A 48 V battery stands in a hatch, with bare terminals on top. A dropped spanner must not bridge them, and the heavy leads need something to be tied to. The guard comes off whenever the battery is changed; 100 are made a year.

Measure from the battery's centre, with x across the vehicle, y along it and z up from the chassis lid.
- Terminals: x ±45, y ±25, 20 mm across, tops at z 106.
- The battery's handles start at y ±98 and must stay free.
- The hatch, with its rubber edge, reaches x ±153. The lid has M6 threads at x ±174, y ±30.
- Push-in cable ties need 7 mm holes at (140, 35), (108, ±35), (60, ±35) and (±95, 25). Leads are up to 10 mm thick. Those to the terminals are 8 mm at most and bend at three diameters.
- A hand leaning on the middle with 100 N must not reach the terminals.

One strip of 2 mm DC01 sheet, bent four times, makes a bridge that stands on the lid and straddles the hatch. Laser and press brake suit 100 a year, since neither needs its own tool.

- **Width, 100 mm.** It covers the terminals, which end at y ±35, and leaves the handles free.
- **Legs.** Their inner faces stand at x ±154, just outside the rubber edge. The feet turn outward to the four M6 threads.
- **Height, 170 mm.** The underside clears the terminals by 168 - 106 = 62 mm. An 8 mm lead can rise there and turn at a radius of 24 mm.
- **Stiffness.** Taken as a simple beam over 310 mm, the top sags 4.5 mm under 100 N, at 116 MPa.
- **Open ends, a miss until the caps are there.** The guard alone stops only what falls from straight above. Its ends are open to let the leads out, 62 mm high over the terminals, which lie just 50 - 35 = 15 mm inside its edge. A spanner that lands beside it can slide in and bridge two bare terminals across their 70 mm gap. So a soft insulating cap on each of the four is asked of the harness's designer: 20 mm inside, down to the battery's top, with a neck that fits closely round its lead of up to 8 mm. It may stand 10 mm above the terminal. That leaves 62 - 10 = 52 mm under the guard, and the lead's turn takes 24 + 4 = 28 mm. The caps also protect while the guard is off, as long as the leads are on. The design still lacks them, and they must be added before the guard is made; without them a dropped spanner can bridge the terminals.

The seven tie holes are cut with the outline. The feet are bent before the legs. Four screws release the whole guard.

CAD program (build123d, mm):

```python
"""Battery guard. A bridge over the battery's terminals, to which its leads are tied; x across the body"""

from types import SimpleNamespace
from build123d import *

CLEAR = {3: 3.4, 4: 4.5, 5: 5.5, 6: 6.6, 8: 9, 10: 11}  # ISO 273 medium
WALL_T = 6
BATTERY_TERMINAL = (25, 45)
BATTERY_PORT = (80, 60)
GUARD_W, GUARD_T, GUARD_H, GUARD_SPAN, GUARD_FOOT, GUARD_SCREW = 100, 2, 170, 310, 34, (30, 174)
HARNESS_TIE = SimpleNamespace(width=4.6, strap=1.2, lift=4, hole=7, peg=WALL_T)
GUARD_TIE_X, GUARD_FEED_Y, GUARD_RETURN_Y, GUARD_CHARGE_Y = 35, 140, 108, 95
UP = (Align.CENTER, Align.CENTER, Align.MIN)


def rod(d, z0, z1, mode=Mode.ADD):
    """A cylinder from z0 to z1 at the current locations."""
    with Locations((0, 0, z0)):
        Cylinder(d / 2, z1 - z0, align=UP, mode=mode)


def bore(d, z0, z1):
    rod(d, z0, z1, Mode.SUBTRACT)


def both(x, y):
    """A point and its three mirror images."""
    return [(sx * x, sy * y) for sx in (1, -1) for sy in (1, -1)]


def bent_strip(points, thickness, width):
    """A strip of sheet, bent at a radius of one thickness; points are the corners of its middle line on the XZ plane."""
    with BuildPart() as strip:
        with BuildSketch(Plane.XZ):
            with BuildLine():
                FilletPolyline(*points, radius=1.5 * thickness)
            trace(line_width=thickness)
        extrude(amount=width / 2, both=True)
    return strip.part


def guard_line():
    leg, foot, top = GUARD_SPAN / 2, GUARD_SPAN / 2 + GUARD_FOOT, GUARD_H - GUARD_T / 2
    return (-foot, GUARD_T / 2), (-leg, GUARD_T / 2), (-leg, top), (leg, top), (leg, GUARD_T / 2), (foot, GUARD_T / 2)


GUARD_TIES = {  # from the battery's middle; here x runs along the body, opposite to the guard's y, and y runs across it
    "feed": [(-GUARD_TIE_X, GUARD_FEED_Y)],
    "return": [(x, GUARD_RETURN_Y) for x in (-GUARD_TIE_X, GUARD_TIE_X)],
    "charger": [(x, BATTERY_PORT[1]) for x in (-GUARD_TIE_X, GUARD_TIE_X)],
    "charge": [(-BATTERY_TERMINAL[0], side * GUARD_CHARGE_Y) for side in (-1, 1)],
}

with BuildPart() as guard:
    add(bent_strip(guard_line(), GUARD_T, GUARD_W))
    with Locations(*both(*GUARD_SCREW[::-1])):
        bore(CLEAR[6], 0, GUARD_T)
    with Locations(*[(y, -x) for spots in GUARD_TIES.values() for x, y in spots]):
        bore(HARNESS_TIE.hole, GUARD_H - GUARD_T, GUARD_H)

result = guard.part
```
